We need the fixed front cover for the top of a floor robot. Datum: body centre, y toward the tail, heights from the deck's top.

Its face lies at height 6, level with a lid that starts at y −57.7. A bezel 96 across stands at (0, −58). Outside, a trim band's inner edge has radius 164.8 about the centre at the nose and 79.8 about (±76.2, −37.7) at the corners. Keep 0.6 from all three. The band moves with the bumper, up to 3.5 toward the tail, and then passes over the cover with its underside at 6.8.

Three keys, 15.2 across, pass through at (0, −138) and (±26.7, −133.4). Their flanges, 18.5 across with tops at 3.25, must stay captive. Hinge pins lie in open saddles at (±64.1, −66) and (±83.9, −66), tops at 2.5; keep them in. The saddles are open upward, 4.4 wide, and end at 3.3. The deck has holes for 2.2 screws from below at (±118, −78) and (±64, −124), in sockets 5 wide and 1.5 deep.

A hand may lean on it with 50 N. Indoor use, 60,000 a year.

This is a visible cover with many small duties underneath, so one ABS moulding does them all, with the show face in the polished half of the mould.

The plate is 2.5 thick. Its underside then lies at 3.5 and leaves the key flanges 0.25 of play. The key holes are 15.9, which gives 0.35 all round.

Four bosses, 4.8 across, reach into the deck's sockets and so locate the panel before the screws go in. Their pilot holes end 1.9 below the face.

Under a hand the plate should not drum or sag. Two curved ribs at radius 153 and four short straight ones therefore stand right down on the deck. They are 1.4 thick, little more than half the plate, to limit sink marks on the face. The curved ribs leave the nose free for the keys. With these ribs alone the plate would span 90 there between the straight ones, and 50 N in the middle would sag it by about 1 even with its ends held fast (50 × 90³ / (192 × 2300 × 78)). The key flanges have only 0.25 of play, so it would press the keys. Four more ribs, also 1.4 thick, therefore stand on the deck on both sides of each key: at x ±13.4 from y −155 to −110, and at x ±40 from y −150 to −118. No key then lies in a span of more than 26.8, which 50 N sags by about 0.15, even with its ends free to turn and a key's hole taken out of its width (50 × 26.8³ / (48 × 2300 × 57)). Without the outer pair the outer keys would lie in spans of 31.6, and the same sum gives 0.25, all of the play.

Four small pads hang 0.8 below the plate and stop 0.2 above the hinge pins, which closes the saddles without clamping them.

CAD program (build123d, mm):

```python
"""Front panel. The origin lies on the floor under the body's centre; the deck's top is at z = 76."""

import math
from build123d import *

def sin(angle):
    return math.sin(math.radians(angle))


def cos(angle):
    return math.cos(math.radians(angle))


def tan(angle):
    return math.tan(math.radians(angle))


def polar(radius, angle, about=(0, 0)):
    return (about[0] + radius * cos(angle), about[1] + radius * sin(angle))


def both(*points):
    """Each point on the left side, and its twin on the right."""
    return [(side * x, y) for x, y in points for side in (1, -1)]


DRAFT = 1
WALL = 2.5
SMALL_PILOT = 1.75
R_BODY, HALF_WIDTH, R_FLANK, R_CORNER = 175, 168.5, 400, 90
FLANK_CENTRE = R_FLANK - HALF_WIDTH
CORNER_X = ((R_FLANK - R_CORNER) ** 2 - (R_BODY - R_CORNER) ** 2 - FLANK_CENTRE ** 2) / (2 * FLANK_CENTRE)
CORNER_Y = math.sqrt((R_BODY - R_CORNER) ** 2 - CORNER_X ** 2)
FLANK_END = math.degrees(math.atan2(CORNER_Y, CORNER_X + FLANK_CENTRE))
CORNER_END = math.degrees(math.atan2(CORNER_Y, CORNER_X))
LID_EDGE = -10.8
TOP = 82
DECK = 76
UNDER_LID = TOP - WALL
TURRET = (0, -58)
SEAM = 0.6
BEZEL_R = 48
KEY_D = 15.2
KEYS = [polar(80, a, TURRET) for a in (-109.5, -90, -70.5)]
PANEL_SCREWS = both((118, -78), (64, -124))
HINGE_X = 74
HINGE_Y = -66
HINGE_Z = 76.5
HINGE_W = 16


def slab(x0, x1, y0, y1, r=0):
    with BuildSketch() as s:
        with Locations(((x0 + x1) / 2, (y0 + y1) / 2)):
            if r:
                RectangleRounded(abs(x1 - x0), abs(y1 - y0), r)
            else:
                Rectangle(abs(x1 - x0), abs(y1 - y0))
    return s.sketch


def pad(at, w, h, r=0):
    return slab(at[0] - w / 2, at[0] + w / 2, at[1] - h / 2, at[1] + h / 2, r)


def discs(points, d):
    with BuildSketch() as s:
        with Locations(*points):
            Circle(d / 2)
    return s.sketch


def outline(*corners):
    """A polygon; a third number rounds that corner."""
    if sum(a[0] * b[1] - a[1] * b[0] for a, b in zip(corners, corners[1:] + corners[:1])) < 0:
        corners = corners[::-1]
    with BuildSketch() as s:
        Polygon(*[c[:2] for c in corners], align=None)
        for c in corners:
            if len(c) > 2:
                fillet(s.vertices().sort_by_distance((*c[:2], 0))[0], c[2])
    return s.sketch


def drafted(sketch, z0, z1, draft=DRAFT):
    """The faces of a sketch, or of a list of sketches, as solids from height z0 to z1, growing slimmer toward z1."""
    solids = []
    for face in [f for s in (sketch if isinstance(sketch, list) else [sketch]) for f in s.faces()]:
        face = face if face.normal_at().Z > 0 else -face
        way = (0, 0, abs(z1 - z0))
        solid = Solid.extrude_taper(face, way, draft) if draft else Solid.extrude(face, way)
        solids.append(Pos(0, 0, z0) * (solid if z1 > z0 else solid.mirror(Plane.XY)))
    return solids


def coved(solid, z0, z1, r):
    """The solid that stands on z0 and reaches to z1, with a fillet of radius r round its root."""
    if not r:
        return solid
    ground = Solid.make_box(999, 999, 2, Plane((-500, -500, z0 - 2 * (z1 > z0))))
    joined = solid.fuse(ground)
    roots = [edge for edge in joined.edges().filter_by_position(Axis.Z, z0 - 0.01, z0 + 0.01) if edge.length < 990]
    return joined.fillet(r, roots).cut(ground)


def boss(sketch, z0, z1, draft=DRAFT, on=Plane.XY, root=0):
    add([on * coved(s, z0, z1, root) for s in drafted(sketch, z0, z1, draft)])


def cones(points, d, z0, z1, draft):
    start = [Plane((*p, z0), x_dir=(1, 0, 0), z_dir=(0, 0, z1 - z0)) for p in points]
    h = abs(z1 - z0)
    return [Solid.make_cone(d / 2, d / 2 - h * tan(draft), h, s) if draft else Solid.make_cylinder(d / 2, h, s) for s in start]


def posts(points, d, z0, z1, draft=DRAFT, on=Plane.XY, root=0):
    add([on * coved(c, z0, z1, root) for c in cones(points, d, z0, z1, draft)])


def holes(points, d, z0, z1, draft=0, lead=0, on=Plane.XY):
    """Holes of diameter d at z0; lead is the chamfer at that mouth."""
    h, way = abs(z1 - z0), math.copysign(1, z1 - z0)
    mouth = [(d / 2 + lead, z0), (d / 2 - lead * tan(draft), z0 + way * lead)] if lead else [(d / 2, z0)]
    drill = turned((0, z0), *mouth, (d / 2 - h * tan(draft), z1), (0, z1))
    add([on * (Pos(*at) * drill) for at in points], mode=Mode.SUBTRACT)


def turned(*corners, arc=360, start=0, at=(0, 0)):
    """A profile (radius, z) revolved about an upright axis."""
    face = Plane.XZ * outline(*corners).face()
    return Pos(*at) * Rot(0, 0, start) * Solid.revolve(face, arc, Axis.Z)


PLAN_ARCS = [((-FLANK_CENTRE, 0), R_FLANK, -FLANK_END, FLANK_END), ((CORNER_X, CORNER_Y), R_CORNER, FLANK_END, CORNER_END),
             ((0, 0), R_BODY, CORNER_END, 180 - CORNER_END), ((-CORNER_X, CORNER_Y), R_CORNER, 180 - CORNER_END, 180 - FLANK_END)]
PLAN_ARCS += [((-x, -y), r, a + 180, b + 180) for (x, y), r, a, b in PLAN_ARCS]


def plan(offset):
    with BuildSketch() as s:
        with BuildLine():
            for centre, r, a, b in PLAN_ARCS:
                CenterArc(centre, r + offset, a, b - a)
        make_face()
    return s.sketch


SADDLES = both(*[(HINGE_X + side * (HINGE_W / 2 + 1.9), HINGE_Y) for side in (1, -1)])


def top_plate(way):
    """The white top, ahead of (-1) or behind (1) the seam."""
    seam = TURRET[1] + way * SEAM / 2
    return (plan(LID_EDGE) & slab(-180, 180, seam, 180 * way)) - discs([TURRET], 2 * BEZEL_R + 2 * SEAM)


with BuildPart() as p:
    boss(top_plate(-1), UNDER_LID, TOP, 0)
    holes(KEYS, KEY_D + 0.7, UNDER_LID, TOP)
    # bosses, ribs and the pads that shut the hinge saddles
    posts(PANEL_SCREWS, 4.8, UNDER_LID, DECK - 1.5)
    holes(PANEL_SCREWS, SMALL_PILOT, DECK - 1.5, UNDER_LID + 0.6, lead=0.3)
    for start in (-152, -72):
        add(turned((152.3, UNDER_LID), (152.4, DECK), (153.6, DECK), (153.7, UNDER_LID), arc=44, start=start))
    for x, y in both((95, -100), (45, -108)):
        boss(pad((x, y), 1.4, 14), UNDER_LID, DECK)
    # ribs on both sides of each key keep a leaning hand's load off the key flanges
    for x, y, length in ((13.4, -132.5, 45), (40, -134, 32)):
        boss([pad(at, 1.4, length) for at in both((x, y))], UNDER_LID, DECK)
    boss([pad(at, 2.6, 3.6) for at in SADDLES], UNDER_LID, HINGE_Z + 2.2, 0)

result = p.part
```
